A floor robot's main brush is driven through a toothed belt. I need the small pulley on the motor.

All heights are from the motor's mounting face. The knurled shaft is 2.3 mm thick and ends at 11.5. Two screw heads, 5 mm across, stand 8 mm from the axis and reach height 4. The drive's cover lies at 11.9.

The belt is GT2, 2 mm pitch, 4 mm wide, with its middle at 9.5. It runs to a 36-tooth pulley 23.8 mm away, and the ratio is 3:1. The cover keeps the belt from climbing off outward; nothing yet stops it on the motor's side.

The motor turns at up to 7,800 rpm and gives 0.03 N m when the brush jams. The case is closed, but fine dust gets in. One per robot, 100,000 a year.

A ratio of 3:1 to 36 teeth fixes 12 teeth, 7.1 mm across. At a jam the belt pulls 0.03 / 0.0038 = 8 N, which is light for acetal.

The toothed part is 4.2 mm long for the 4 mm belt. Only the motor's side needs a flange, because the cover guards the other. With one flange, 10 mm across and 1 mm thick, the mould parts at the flange and needs no slides; a second would trap the teeth.

Below the flange a 6 mm hub runs on toward the motor. It lengthens the grip on the shaft to 6.7 mm and stops 0.8 mm above the screw heads. The 2.25 mm bore is a press fit on the 2.3 mm knurl, with about 1.7 mm of wall under the belt's grooves. The far end stays 0.3 mm clear of the cover.

The model, in FreeCAD:

```python
"""Motor pulley. Z = 0 lies 2 mm above the motor's mounting face, and +Z points away from the motor."""

import math
import FreeCAD as App
import Part
from FreeCAD import Vector

BELT_TEETH = (12, 36)
BELT_PITCH = 2
DRIVE_DEPTH = 9.9


def polar(r, angle):
    return r * math.cos(math.radians(angle)), r * math.sin(math.radians(angle))


def disc(d, z0, z1, centre=(0, 0)):
    return Part.makeCylinder(d / 2, z1 - z0, Vector(centre[0], centre[1], z0))


def pulley_r(count):
    """The outside radius of a 2GT pulley."""
    return count * BELT_PITCH / math.pi / 2 - 0.25


def pulley_teeth(count, z0, z1):
    grooves = [disc(1.15, z0, z1, polar(pulley_r(count) - 0.2, k * 360 / count)) for k in range(count)]
    return disc(2 * pulley_r(count), z0, z1).cut(grooves)


BELT_Z = 5.6, 9.4

pulley = pulley_teeth(BELT_TEETH[0], BELT_Z[0] - 0.2, BELT_Z[1] + 0.2)
pulley = pulley.fuse([
    disc(10, BELT_Z[0] - 1.2, BELT_Z[0] - 0.2),
    disc(6, 2.8, BELT_Z[0] - 1.2),
])
pulley = pulley.cut(disc(2.25, 0, DRIVE_DEPTH))

result = pulley.removeSplitter()
Part.show(result)
```
